- Start button in the top of a robot vacuum. It passes a finger's push to a small switch deep inside and lets a lamp shine through.
- Heights count from the switch's plunger, which moves 0.3 mm.
- Cover plate: from 12.4 to 15.4, with an oblong hole 14.8 × 26.8 mm. The button should end flush with it.
- Shell below the plate: an oblong pocket 17.5 × 29.5 mm with its floor at 10.6, and through that floor a hole of 12 × 24 mm.
- The button goes in from above, before the plate. It must not fall out, rattle loose or crush the switch under a hard push.
- Pressed by wet or dusty fingers. 100,000 a year.

**Kept without fasteners.** A flange 1.1 mm thick lies between shell and plate. It has 0.2 mm above it and 0.5 mm below, so the switch gets its 0.3 mm. It bottoms 0.2 mm before the flange meets the shell, so whether it survives a hard push is to be tested.

**Reaching the switch.** A 3 mm stem comes down to the plunger, 15.4 mm below the button's face. The switch's own spring lifts the button again, and no other is needed.

**Light.** Tinted polycarbonate glows when the lamp is on and looks dark when it is off. The cap is hollow, with 1.8 mm at the top, so light spreads under the face. Over the stem, whose root is 3.3 mm thick, the top is likely to show a slight sink mark; a matt face makes it less visible.

**Fit.** The cap is 14 × 26 mm, 0.4 mm from the plate all round; its oblong shape keeps it from turning. The flange has two flats, 16 mm apart. The mould's gate sits on one of them, where its stub cannot rub on the pocket's wall.

The part in CadQuery (millimetres):

```python
"""Button. Tinted cap that lets the lamp's light through. It rides on the switch's plunger, and its flange is shut in between top shell and top plate. Heights here count from the floor under the robot; the plunger's top is at 64.6."""

import cadquery as cq

DRAFT, FINE_DRAFT = 1, 0.6
HEIGHT = 80
DECK_Z = 77
BUTTON_L = 26
BUTTON_W = 14
KEY_H = 5
BUTTON_FLANGE = DECK_Z - 1.3
BOARD_Z = 58
BOARD_T = 1.6


def button_outline(z, gap=0):
    return cq.Workplane("XY", origin=(0, 0, z)).slot2D(BUTTON_L + 2 * gap, BUTTON_W + 2 * gap, 90)


cap = button_outline(BUTTON_FLANGE + 1.1).extrude(HEIGHT - BUTTON_FLANGE - 1.1, taper=DRAFT)

# its flats keep the gate off the top shell
flats = cq.Workplane("XY", origin=(0, 0, BUTTON_FLANGE)).rect(BUTTON_W + 2, 2 * BUTTON_L).extrude(1.1)
flange = button_outline(BUTTON_FLANGE, 1.5).extrude(1.1).intersect(flats)

pocket = button_outline(BUTTON_FLANGE, -1.6).extrude(HEIGHT - 1.8 - BUTTON_FLANGE, taper=DRAFT)

plunger_top = BOARD_Z + BOARD_T + KEY_H
boss = (
    cq.Workplane("XY", origin=(0, 0, plunger_top))
    .circle(3 / 2)
    .extrude(HEIGHT - 1 - plunger_top, taper=-FINE_DRAFT)
)

result = cap.union(flange).cut(pocket).union(boss)
```
